A servo motor with a 40 mm square flange has to be carried on an upright machine face by a plate between the two. Measured from the shaft axis, the motor brings a 30 h7 pilot, 2.5 mm high, and four M4 screws on a 46 mm circle at 45 degrees, which reach 6.1 mm beyond its flange; the machine has two M6 bolts 72 mm apart, 25.5 mm below the axis, with 12 mm washers. The shaft stands 25 mm out of the flange and needs 14 mm clear of the machine face; it loads the plate with 76 N radially, 15 mm in front of the flange, 39 N axially and 0.95 N m, in dry indoor air, within a space 95 mm wide and 65 mm high, and 20,000 plates are needed a year.

The shaft's projection caps the thickness at 11 mm, and the M4 screws need thread. I take 9 mm, faced on both sides from 10 mm plate: the screws engage 6.1 mm, about 1.5 diameters, end 2.9 mm short of the machine face, and 16 mm of shaft stays clear.

Mild steel S235 is cheap and its threads stand repeated motor changes. The outline is laser-cut, then the pilot bore is machined to 30 mm and the four holes tapped; blackening slows rust.

The foot is 85 mm wide and lies 7.5 mm below the bolts, so both washers rest fully on it. Above 15 mm the flanks taper to 50 mm at the top, which still covers the flange. At worst the shaft's loads pull on the two bolts with (39 × 33 + 76 × 6) / 7.5 = 232 N together, little for M6. Their holes are 6.6 mm.

The model, in CadQuery:

```python
"""Adapter plate."""

import math
import cadquery as cq

PILOT_D = 30
BOLT_CIRCLE = 46
BOLT_D = 4
AXIS_H = 33
PLATE_T, PLATE_H, PLATE_TOP, PLATE_FOOT, PLATE_SIDE, PLATE_BREAK = 9, 55, 50, 85, 15, 0.3
MOUNT_HOLE, MOUNT_SPAN, MOUNT_H = 6.6, 72, 7.5  # for M6 bolts


def polar(radius, degrees):
    return radius * math.cos(math.radians(degrees)), radius * math.sin(math.radians(degrees))


BOLTS = [polar(BOLT_CIRCLE / 2, 45 + 90 * k) for k in range(4)]
MOUNTS = [(side * MOUNT_SPAN / 2, MOUNT_H - AXIS_H) for side in (1, -1)]
PLATE_CORNERS = [(side * w / 2, h - AXIS_H) for side in (1, -1)
                 for w, h in ((PLATE_FOOT, 0), (PLATE_FOOT, PLATE_SIDE), (PLATE_TOP, PLATE_H))[::side]]

plate = (
    cq.Workplane("XY")
    .polyline(PLATE_CORNERS).close()
    .pushPoints([(0, 0)]).circle(PILOT_D / 2)
    .pushPoints(MOUNTS).circle(MOUNT_HOLE / 2)
    .extrude(PLATE_T)
    .faces("|Z").edges().chamfer(PLATE_BREAK)
    .faces(">Z").workplane(origin=(0, 0, 0))
    .pushPoints(BOLTS).hole(BOLT_D)
)

result = plate
```
